Needed: 800 a year, two for each delivery robot. The part stands between two neighbouring bays and is drawn out by hand when a wide item has to go in.

Measured from the bay floor and the front wall:
- Guide grooves 4.8 mm wide run along floor and ceiling. Their bottoms are at heights 7.5 and 282.5 mm.
- A third groove stands upright on the front wall, its bottom 7.5 mm from the wall. It stops the part.
- The door opening, through which it is drawn, spans heights 7 to 283 mm.
- A grip strip is glued over the rear edge. Its web is 2 mm thick, and its outer face must end 426.5 mm from the front wall.
- Goods of 12.5 kg may lean on it on an 8° cross slope, about 17 N.
- Wiped with disinfectant; no sharp corners.

Staff lift this part out with one hand, so it should be light and safe to hold. A plain sheet of 4 mm ABS weighs about 0.5 kg; aluminium of that thickness would weigh 1.2 kg. The sheet is routed, which needs no mould or die; a laser would melt a bead on to ABS edges that must slide, and give off toxic fumes.

In the 4.8 mm grooves the sheet has 0.8 mm of play, so it slides even when slightly bowed. The 17 N of leaning goods reaches grooves on three edges.

The height is 273 mm, against 275 between the groove bottoms. That leaves 2 mm for tolerance and for growth in warmth. The length is 426.5 − 2 − 7.5 = 417 mm, so the front edge meets its groove just as the grip strip comes into line. Corners of R4 help it find the grooves and do not scratch. The edges along both faces are chamfered by 0.5 mm all round: left square, they would be too sharp for a part held by hand.

The model, in build123d:

```python
"""Divider. x points forward, and the front wall is at x = 202; z = 0 is the part's lower edge, 7.5 mm above the bay floor."""

from build123d import *

BAY_X = (-223, 202)
LINER_T = 1.5
FASCIA_X = BAY_X[0] - LINER_T
OPENING = (335, 276)
DIVIDER_T = 4
GUIDE_WALL = 2
GUIDE_BASE = 7.5
DIVIDER_HEIGHT = OPENING[1] - 3
DIVIDER_EDGE = 0.5  # the chamfer along both faces, for the hand

rear = FASCIA_X + GUIDE_WALL
with BuildPart() as divider:
    with BuildSketch(Plane.XZ), Locations((rear, 0)):
        RectangleRounded(BAY_X[1] - GUIDE_BASE - rear, DIVIDER_HEIGHT, 4, align=Align.MIN)
    extrude(amount=DIVIDER_T / 2, both=True)
    chamfer(divider.faces().filter_by(Axis.Y).edges(), DIVIDER_EDGE)

result = divider.part
```
